Close the top of a battery cage, and use the closure to carry the control units.

It lies on a flat steel ring, 440 × 470 mm, with M8 screws at (±190, ±205) mm. All positions are from the middle, x across.

On top, each held by two M4 screws from above:
- computer, 3.2 kg: (±126, 135)
- attitude sensor: (±31, −30)
- safety relay: (−209, 40) and (−151, 40)
- terminal block: (−209, −80) and (−151, −80)
- power distribution: (±61, −130)

The feet of relay and terminal block reach to x = −215.

Underneath hangs a 2.6 kg inverter with M4 threads at (±60, 20), and an earth lug at (−15, −85) needs an M4 thread. Cables pass in grommets for 25 mm holes at (±90, −185) and (−90, −80). There is no access from below once it is fitted. Two a year.

Since nobody can reach a nut from below, the plate itself must hold the threads. I make it 8 mm thick, which gives each M4 screw a thread twice its diameter long. Thin sheet would need eleven pressed nuts.

The material is 5052-H32 aluminium, laser-cut, then drilled and tapped. It weighs about 4.4 kg; steel of that thickness would weigh nearly three times as much. Bare metal under the toothed earth lug also makes the inverter's earth contact.

The outline repeats the ring's, 440 × 470 mm with 25 mm corners. The relay's feet end 5 mm inside the edge.

The inverter has its own threads, so it gets two 4.5 mm clearance holes and is screwed up from above. Three 25 mm holes take the grommets, and four 9 mm holes the M8 screws that also hold the ring. All units can be fitted on the bench before the plate goes on.

The part in build123d (millimetres):

```python
"""Cage lid. Closes the cage, and carries the computer, the attitude sensor and the distribution."""

from build123d import *

CLEARANCE = {3: 3.4, 4: 4.5, 5: 5.5, 6: 6.6, 8: 9, 10: 11}
GROMMET_HOLE = 25
FRAME = (440, 470)
FRAME_CORNER = 25
FRAME_SCREW_PITCH = (380, 410)
INVERTER, INVERTER_Y = (150, 240, 66), 60
HOST = (240, 160, 66)
HOST_Y = 135
IMU, IMU_AT = (50, 56, 26), (0, -30)
RELAY = (46, 90, 60)
RELAY_AT = (-180, 40)
CONTROL_BLOCK = (46, 90, 50)
CONTROL_AT = (-180, -80)
EARTH_AT = (-15, -85)
MAIN_BLOCK, MAIN_BLOCK_Y, LID_GROMMETS = (110, 50, 50), -130, [(-90, -185), (90, -185), (-90, -80)]
FOOT_FLANGE = 12
CAGE_LID_T = 8
UP = (Align.CENTER, Align.CENTER, Align.MIN)


def corners(width, depth, at=(0, 0)):
    return [(at[0] + i * width / 2, at[1] + k * depth / 2) for i, k in ((1, 1), (-1, 1), (-1, -1), (1, -1))]


def add_round(d, z0, z1, at=((0, 0),), mode=Mode.ADD):
    with Locations(*[(x, y, min(z0, z1)) for x, y in at]):
        Cylinder(d / 2, abs(z1 - z0), align=UP, mode=mode)


def cut_round(d, z0, z1, at=((0, 0),)):
    add_round(d, z0, z1, at, Mode.SUBTRACT)


def flange_screws(size, at=(0, 0)):
    """Of a unit with a flange on each side."""
    return [(at[0] + side * (size[0] + FOOT_FLANGE) / 2, at[1]) for side in (-1, 1)]


FRAME_SCREWS = corners(*FRAME_SCREW_PITCH)
LID_UNITS = {"Host computer": (HOST, (0, HOST_Y)), "Attitude sensor": (IMU, IMU_AT),
             "Safety relay": (RELAY, RELAY_AT), "Control block": (CONTROL_BLOCK, CONTROL_AT), "Main block": (MAIN_BLOCK, (0, MAIN_BLOCK_Y))}
LID_THREADS = [EARTH_AT, *(p for size, at in LID_UNITS.values() for p in flange_screws(size, at))]
INVERTER_HOLES = [(side * INVERTER[0] * 0.4, INVERTER[1] / 6) for side in (-1, 1)]
INVERTER_SCREWS = [(x, INVERTER_Y - y) for x, y in INVERTER_HOLES]

with BuildPart() as lid:
    with BuildSketch():
        RectangleRounded(*FRAME, FRAME_CORNER)
    extrude(amount=CAGE_LID_T)
    cut_round(CLEARANCE[8], 0, CAGE_LID_T, FRAME_SCREWS)
    cut_round(4, 0, CAGE_LID_T, LID_THREADS)  # M4
    cut_round(CLEARANCE[4], 0, CAGE_LID_T, INVERTER_SCREWS)
    cut_round(GROMMET_HOLE, 0, CAGE_LID_T, LID_GROMMETS)

result = lid.part
```
